Design the rear set of claws that carries the coil's flux to the ring magnet of a small 220 V, 50 Hz motor. It lies on the rear shell's floor, held by a 6.96 mm boss on the motor's axis. Heights count from that floor. Angles count from a 2.1 mm locating hole in it, at 7 mm radius, counter-clockwise seen from the magnet.

The magnet is 20 mm across with 16 poles, and stands from 2.3 to 10.3 mm. The running gap should be 0.4 mm. The bobbin's bore is 23.6 mm, and its ribs leave 3.1 mm for a claw at -22.5° and at 157.5°. The front shell is at 13.5 mm.

Claws from the front stand at -45, 0, 56.25, 135, 180 and 236.25°. Those at 56.25 and 236.25° are half a pole late, so that the rotor has no dead point; keep that shift. We need 20,000 a year, for dry rooms.

Flux has to pass from a flat floor to the magnet's rim, so one piece of soft DC01 sheet, stamped and bent, does it without joints. Zinc plating protects it.

Eight claws fill the places between the front ones. Six stand on whole poles, at -67.5, -22.5 and 22.5° and opposite. The other two, at 78.75 and 258.75°, follow the shifted front claws by one pole pitch of 22.5°.

The claws' inner faces stand 10.4 mm from the axis, which gives the 0.4 mm gap. Sheet of 1.2 mm brings their backs to 11.6 mm, inside the bobbin's 11.8 mm. They are 2.9 mm wide, which leaves about 0.1 mm to each rib, and narrow to 2 mm at the tip. At 11.5 mm high they cover the whole magnet.

A 2 mm peg, half-sheared 0.4 mm out of the disc, enters the shell's hole and sets the angle without an extra part. The centre hole is 7.1 mm.

The model, in build123d:

```python
"""Pole star. The rear one; its half-sheared peg enters a hole in the shell."""

from build123d import *

PIN_D = 2  # the locating peg
SHEET_PLAY = 0.1  # on a punched hole round a shank
BOSS_SHANK = 7
KEY_R, KEY_PEG_H = 7, 0.4  # the peg's distance from the axis, and its height
KEY_XY = (KEY_R, 0)
POLES = 16
REAR_CLAWS = (-2, 0, 2, 4.5)
REAR_KEY_POLE = 1
CLAW_W, CLAW_TIP_W, CLAW_TAPER_L, CLAW_H = 2.9, 2, 2, 11.5
STAR_T, STAR_D, STAR_BEND_R, AIR_GAP = 1.2, 18.6, 0.8, 0.4
POLE_PITCH = 360 / POLES
REAR_CLAW_ANGLES = [(pole - REAR_KEY_POLE) * POLE_PITCH + half for half in (0, 180) for pole in REAR_CLAWS]
MAGNET_D = 20
CLAW_R = MAGNET_D / 2 + AIR_GAP
UP = (Align.CENTER, Align.CENTER, Align.MIN)
DOWN = (Align.CENTER, Align.CENTER, Align.MAX)


def half_section(points, radii=()):
    """Section through (radius, z) points, here a claw's side view to extrude; radii: (index of a point, its fillet)."""
    with BuildSketch() as section:
        Polygon(*points, align=None)
        for index, radius in radii:
            fillet(section.vertices().sort_by_distance((*points[index], 0))[0], radius)
    return Plane.XZ * section.sketch


def make_claw_disc(angles, shank):
    """Claws bent up from a disc."""
    outer, half = CLAW_R + STAR_T, CLAW_W / 2
    side = [(STAR_D / 4, 0), (outer, 0), (outer, CLAW_H), (CLAW_R, CLAW_H), (CLAW_R, STAR_T), (STAR_D / 4, STAR_T)]
    with BuildPart() as claw:
        extrude(half_section(side, [(1, STAR_BEND_R + STAR_T), (4, STAR_BEND_R)]), amount=half, both=True)
        with BuildSketch(Plane.YZ):
            Polygon((-half, 0), (half, 0), (half, CLAW_H - CLAW_TAPER_L), (CLAW_TIP_W / 2, CLAW_H), (-CLAW_TIP_W / 2, CLAW_H), (-half, CLAW_H - CLAW_TAPER_L), align=None)
        extrude(amount=outer + 1, mode=Mode.INTERSECT)
    with BuildPart() as star:
        Cylinder(STAR_D / 2, STAR_T, align=UP)
        with Locations(*[Rot(0, 0, a) for a in angles]):
            add(claw.part)
        Hole((shank + SHEET_PLAY) / 2)
    return star.part


with BuildPart() as star:
    add(make_claw_disc(REAR_CLAW_ANGLES, BOSS_SHANK))
    with Locations(KEY_XY):
        Cylinder(PIN_D / 2, KEY_PEG_H, align=DOWN)
    with Locations((*KEY_XY, STAR_T)):
        Cylinder(PIN_D / 2, KEY_PEG_H, align=DOWN, mode=Mode.SUBTRACT)

result = star.part
```
